Where a power loom leaves the hinge of a folding aircraft arm, it enters a carbon tube of 33 mm bore and must be held in the middle, clear of the tube's edge. The loom is 7 mm across in a braided sleeve, already has wider plugs on its ends, and is tugged each time the arm folds; the tube is wet at times and shakes with the rotor. The holder sits 6 mm inside the tube's end, may be up to 10 mm long, and is fitted by hand without glue. The maker needs 600 a year.

A soft disc can do all of this by its own squeeze. I cut it from 3 mm EPDM sheet, which stands water and weather. At 600 a year a laser needs no mould.

The disc is 33.6 mm across, 0.6 over the tube's bore, so it stays where it is pushed. The hole is 7 mm, the loom's own size, and closes on the sleeve when the rim is compressed.

The plugs can't pass that hole, so a slit 0.6 mm wide runs from it to the rim. The disc is opened, laid over the loom and pressed into the tube, which shuts the slit again.

The model, in FreeCAD:

```python
"""Wire grommet. Slit to go over the loom. Squeezed into the tube's root, it grips the loom where it leaves the hinge."""

import FreeCAD as App
import Part
from FreeCAD import Vector

TUBE_D, TUBE_WALL = 35, 1  # the tubes are bought carbon-epoxy
LOOM_D = 7  # two 14 AWG cores and a signal core in a braided sleeve
WIRE_GROMMET_T = 3
SLIT_W = 0.6

disc = Part.makeCylinder(TUBE_D / 2 - TUBE_WALL + 0.3, WIRE_GROMMET_T)
loom_hole = Part.makeCylinder(LOOM_D / 2, WIRE_GROMMET_T)
slit = Part.makeBox(SLIT_W, TUBE_D, WIRE_GROMMET_T, Vector(-SLIT_W / 2, 0, 0))
grommet = disc.cut(loom_hole).cut(slit).removeSplitter()

result = grommet
Part.show(result)
```
